This piece is the front collar and pull handle of a plug-in fan module. Air leaves through it, and two squeeze levers hinge on it. Datum: centre of its rear face, seen from the front.

- Behind it lies a 0.12 mm screen with a 35.8 mm air circle. The screen's spring fingers run forward round it, 39.8 mm apart at their roots.
- Three 3 mm thread-forming screws enter 6.4 mm, on a 32 mm square. The top left corner takes a 3 mm light pipe instead, ending 12 mm forward.
- Two 2.4 mm pegs enter 1.9 mm, at 17.2 left, 11.7 up and diagonally opposite.
- Lever pins: upright, 1 mm, 47.6 forward, 5.8 either side; lugs 3.3 high.
- Lever roots: 13.5 high, 17.2 to 20.8 out. They swing in 4.1° to a stop. Their claws need an outward stop 18.3 out, 12.2 to 14.2 forward, 7.2 to 7.6 above and below centre.
- Pull 50 N; air 70 °C; flame class V-0.
- 300,000 a year.

Collar, air funnel and handle are one PC-ABS V0 moulding, so the pull crosses no joint between the nose and the screws.

The collar is 39.3 mm square with 1° draft, which keeps it inside the spring fingers. A 35.8 mm throat opens into the funnel.

Two arms, about 1.9 mm thick, meet in a nose 10.6 mm wide. At the lever slot each arm keeps about 2 × 6 mm of section, so 50 N gives 25 / 12 = 2.1 MPa of direct stress.

The slot is 3.6 mm high, for the 3.3 mm lugs. Knuckles 2.9 mm across and 2.1 mm high stand above and below it, with 1 mm holes that grip the pins. Two mould slides form them.

Notches in the collar's sides take the lever roots, and their inner walls stop the squeeze. Rails in the notches hold the claws from outside.

The 2.4 mm pilot holes are 8.4 mm deep, 2 mm more than the screws reach. Coring holes of 2.5 mm take the pegs.

CAD program (FreeCAD, mm):

```python
"""Bezel."""

import FreeCAD as App
import Part
from FreeCAD import Vector
from math import atan2, cos, radians, sin, tan

SIDE = 40
HOLE_PITCH = 32
CORNER = HOLE_PITCH / 2
SCREWS = [(-CORNER, CORNER), (-CORNER, -CORNER), (CORNER, -CORNER)]  # the light pipe takes the fourth corner
DRAFT, SHUT_OFF = 1, 2.5
COLLAR, COLLAR_R, COLLAR_L, BROW_L, CHEEK_H = 39.3, 1.6, 14.7, 9.8, 25
RIM_R = 0.5
THROAT_D, THROAT_L, MOUTH = 35.8, 5.6, 36.1
NOSE_X, NOSE_W, NOSE_H, CROWN, SHOULDER_X, ARM_H = -50, 10.6, 9.6, 0.3, -39.5, 10.6
V_X, V_ANGLE, V_R, ARM_W = -49.5, 18, 1.75, 1.9
HOOD_H, HOOD_REAR_H, HOOD_R, NOTCH_H, NOTCH_R = 18.4, 19.6, 4, 16.1, 1.6
WINDOW_L, WINDOW_W, WINDOW_H = 13.4, 10.8, 3.6
RAIL_Y, RAIL_Z = 18.05, 6.9
PILOT_D, PILOT_L, PILOT_BOSS_D, CORING_D = 2.4, 8.4, 5, 2.5
CORINGS = [(i * y, j * z) for y, z in ((17.2, 11.7), (11.7, 17.2)) for i in (-1, 1) for j in (-1, 1)]
PIVOT_X, PIVOT_Y, KNUCKLE_D, KNUCKLE_H, PLAY = -47.6, 5.8, 2.9, 7.8, 0.15  # in the gap between nose and lever
PIVOTS = [(PIVOT_X, -PIVOT_Y), (PIVOT_X, PIVOT_Y)]
PIN_HOLE = 1
PIPE_D = 3
SCREW_D = 3


def arm_y(x):
    """The inner face of a handle arm."""
    return (x - V_X) * tan(radians(V_ANGLE))


def rectangle(x, width, height, y=0, z=0):
    """A rectangle across the x axis, centred on (x, y, z)."""
    corners = [(-1, -1), (1, -1), (1, 1), (-1, 1), (-1, -1)]
    return Part.makePolygon([Vector(x, y + i * width / 2, z + j * height / 2) for i, j in corners])


def rounded(x, width, height, radius, y=0):
    """A rounded rectangle across the x axis, centred on (x, y, 0)."""
    a, b = width / 2 - radius, height / 2 - radius
    arcs = [
        Part.makeCircle(radius, Vector(i * a, j * b, 0), Vector(0, 0, 1), start, start + 90)
        for i, j, start in ((1, 1, 0), (-1, 1, 90), (-1, -1, 180), (1, -1, 270))
    ]
    edges = []
    for arc, following in zip(arcs, arcs[1:] + arcs[:1]):
        side = Part.makeLine(arc.valueAt(arc.LastParameter), following.valueAt(following.FirstParameter))
        edges += [arc, side]
    wire = Part.Wire(edges)
    wire.Placement = App.Placement(Vector(x, y, 0), App.Rotation(Vector(1, 1, 1), 120))
    return wire


def drafted(side, length, draft):
    """A rounded square block from x = 0 forward, narrowing by the draft angle."""
    inset = length * tan(radians(draft))
    rear = rounded(0, side, side, COLLAR_R)
    front = rounded(-length, side - 2 * inset, side - 2 * inset, COLLAR_R - inset)
    return Part.makeLoft([rear, front], True, True)


def cones(points, rear_r, front_r, length):
    """Cones from the rear face forward, at (y, z) points."""
    shapes = []
    for y, z in points:
        cone = Part.makeCone(rear_r, front_r, length, Vector(0, y, z), Vector(-1, 0, 0))
        if z > 0:  # the seam faces the outer wall
            cone.rotate(Vector(0, y, z), Vector(1, 0, 0), 180)
        shapes.append(cone)
    return Part.makeCompound(shapes)


def hoods(inset, front, rear):
    """The walls round the levers' roots, or the notches in them. front, rear: height and corner radius."""
    sections = [
        rounded(x, 16, height, radius, arm_y(x) + inset + 8)
        for x, (height, radius) in ((-COLLAR_L, front), (0, rear))
    ]
    hood = Part.makeLoft(sections, True, True)
    return Part.makeCompound([hood, hood.mirror(Vector(0, 0, 0), Vector(0, 1, 0))])


def handle_arms():
    root_x = 1 - COLLAR_L
    half = [(NOSE_X, NOSE_W / 2 - 0.15), (SHOULDER_X, NOSE_W / 2), (root_x, arm_y(root_x) + ARM_W), (root_x, arm_y(root_x))]
    outline = [(x, -y) for x, y in half] + [(V_X, 0)] + half[::-1]
    points = [Vector(x, y, -ARM_H) for x, y in outline]
    crown = Part.Arc(points[-1], Vector(NOSE_X - CROWN, 0, -ARM_H), points[0]).toShape()
    side_view = Part.Face(
        Part.makePolygon(
            [
                Vector(NOSE_X - 1, -SIDE, -NOSE_H / 2),
                Vector(root_x, -SIDE, -ARM_H / 2),
                Vector(root_x, -SIDE, ARM_H / 2),
                Vector(NOSE_X - 1, -SIDE, NOSE_H / 2),
                Vector(NOSE_X - 1, -SIDE, -NOSE_H / 2),
            ]
        )
    ).extrude(Vector(0, 2 * SIDE, 0))

    arms = Part.Face(Part.Wire([Part.makePolygon(points), crown])).extrude(Vector(0, 0, 2 * ARM_H))
    arms = arms.makeFillet(V_R, [e for e in arms.Edges if (e.CenterOfMass - Vector(V_X, 0, 0)).Length < 0.1])
    shoulders = [e for e in arms.Edges if abs(e.CenterOfMass.x - SHOULDER_X) < 1 and abs(e.CenterOfMass.z) < 1]
    arms = arms.makeFillet(10, shoulders).common(side_view)
    edges = []
    for e in arms.Edges:
        centre = e.CenterOfMass
        if centre.x < NOSE_X + 0.1 or (centre.x < root_x - 0.1 and abs(centre.z) > 1):
            edges.append(e)
    return arms.makeFillet(0.8, edges)


def nose_pocket():
    """The coring of the nose, with room for the levers' lugs; it runs out as a groove inside the arms."""
    depth = 20
    lugs = [Part.makeCylinder(KNUCKLE_D / 2 + PLAY, WINDOW_H, Vector(x, y, -WINDOW_H / 2)) for x, y in PIVOTS]
    front = rectangle(PIVOT_X, WINDOW_W, WINDOW_H)
    rear = rectangle(
        PIVOT_X + depth,
        WINDOW_W + 2 * depth * tan(radians(SHUT_OFF)),
        WINDOW_H + depth * tan(radians(1.1 * DRAFT)),
    )
    return Part.makeLoft([front, rear], True, True).multiFuse(lugs)


profile = [
    (0, 0),
    (0, THROAT_D / 2 + 0.1),
    (-THROAT_L, THROAT_D / 2),
    (-THROAT_L - 10, THROAT_D / 2 + 14),
    (-20, THROAT_D / 2 + 14),
    (-20, 0),
    (0, 0),
]
funnel = (
    Part.Face(Part.makePolygon([Vector(x, y, 0) for x, y in profile]))
    .revolve(Vector(0, 0, 0), Vector(1, 0, 0), 360)
    .common(drafted(MOUTH, COLLAR_L, -DRAFT * 0.6))
    .cut(hoods(0, (HOOD_H, HOOD_R), (HOOD_REAR_H, 0.3)))
)

# the cheeks stand further forward than the brow
run, rise = COLLAR_L - BROW_L, (SIDE - CHEEK_H) / 2
brow_r = (run**2 + rise**2) / (2 * run)
half_angle = atan2(run, rise)
brow = [
    (-COLLAR_L, CHEEK_H / 2),
    (-COLLAR_L + brow_r * (1 - cos(half_angle)), CHEEK_H / 2 + brow_r * sin(half_angle)),
    (-BROW_L, SIDE / 2),
]
top = [Vector(x, -SIDE, z) for x, z in brow]
bottom = [Vector(x, -SIDE, -z) for x, z in brow]
cheeks = Part.Face(
    Part.Wire(
        [
            Part.makeLine(bottom[0], top[0]),
            Part.Arc(top[0], top[1], top[2]).toShape(),
            Part.makeLine(top[2], Vector(0, -SIDE, SIDE / 2)),
            Part.makeLine(Vector(0, -SIDE, SIDE / 2), Vector(0, -SIDE, -SIDE / 2)),
            Part.makeLine(Vector(0, -SIDE, -SIDE / 2), bottom[2]),
            Part.Arc(bottom[2], bottom[1], bottom[0]).toShape(),
        ]
    )
).extrude(Vector(0, 2 * SIDE, 0))
bezel = (
    drafted(COLLAR, COLLAR_L + 1, DRAFT)
    .common(cheeks)
    .cut(funnel)
    .cut(hoods(ARM_W, (NOTCH_H, NOTCH_R), (NOTCH_H - 0.5, NOTCH_R)))
    .removeSplitter()
)

# round the rim of the front, but not the seams between cheeks and brow
rim = []
for f in bezel.Faces:
    if f.CenterOfMass.x < -BROW_L and isinstance(f.Surface, (Part.Plane, Part.Cylinder)):
        u0, u1, v0, v1 = f.ParameterRange
        if abs(f.normalAt((u0 + u1) / 2, (v0 + v1) / 2).x) > 0.3:
            rim += [e for e in f.Edges if abs(abs(e.CenterOfMass.z) - CHEEK_H / 2) > 0.01]
bezel = bezel.makeFillet(RIM_R, rim)

# rails in the notches, under which the levers' claws rest
rail_l = COLLAR_L - RIM_R
rail_w = COLLAR / 2 - RAIL_Y
narrowing = 2 * rail_l * tan(radians(DRAFT))
rails = []
for i in (-1, 1):
    for j in (-1, 1):
        y, z = i * (COLLAR / 2 + RAIL_Y) / 2, j * (RAIL_Z + 0.8)
        rear = rectangle(0, rail_w, 1.6, y, z)
        front = rectangle(-rail_l, rail_w - narrowing, 1.6 - narrowing, y, z)
        rails.append(Part.makeLoft([rear, front], True, True))
window = Part.makeBox(WINDOW_L, 2 * WINDOW_W, WINDOW_H, Vector(PIVOT_X, -WINDOW_W, -WINDOW_H / 2))
bezel = bezel.fuse(Part.makeCompound(rails)).fuse(handle_arms()).cut(nose_pocket()).cut(window)

# knuckles for the levers' pins
knuckle_r = KNUCKLE_D / 2
knuckle_l = (KNUCKLE_H - WINDOW_H) / 2
for z in (WINDOW_H / 2, -KNUCKLE_H / 2):
    a = Vector(PIVOT_X - knuckle_r, -PIVOT_Y, z)
    b = Vector(PIVOT_X + knuckle_r, -PIVOT_Y, z)
    c = Vector(PIVOT_X + knuckle_r, PIVOT_Y, z)
    d = Vector(PIVOT_X - knuckle_r, PIVOT_Y, z)
    slot = Part.Wire(
        [
            Part.Arc(a, Vector(PIVOT_X, -PIVOT_Y - knuckle_r, z), b).toShape(),
            Part.makeLine(b, c),
            Part.Arc(c, Vector(PIVOT_X, PIVOT_Y + knuckle_r, z), d).toShape(),
            Part.makeLine(d, a),
        ]
    )
    knuckles = Part.Face(slot).extrude(Vector(0, 0, knuckle_l))
    for x, y in PIVOTS:
        knuckles = knuckles.cut(Part.makeCylinder(PIN_HOLE / 2, knuckle_l, Vector(x, y, z)))
    bezel = bezel.fuse(knuckles)

bezel = (
    bezel.fuse(cones(SCREWS, PILOT_BOSS_D / 2, PILOT_BOSS_D / 2 - 0.2, BROW_L))
    .cut(cones(SCREWS, PILOT_D / 2 + 0.04, PILOT_D / 2 - 0.04, PILOT_L))
    .cut(cones(SCREWS, SCREW_D / 2 + 0.1, PILOT_D / 2, 0.4))
    .cut(cones(CORINGS, CORING_D / 2, CORING_D / 2 - 0.1, THROAT_L))
    .cut(cones([(CORNER, CORNER)], PIPE_D / 2 + 0.1, PIPE_D / 2 + 0.35, COLLAR_L))
)

result = bezel.removeSplitter()
Part.show(result)
```
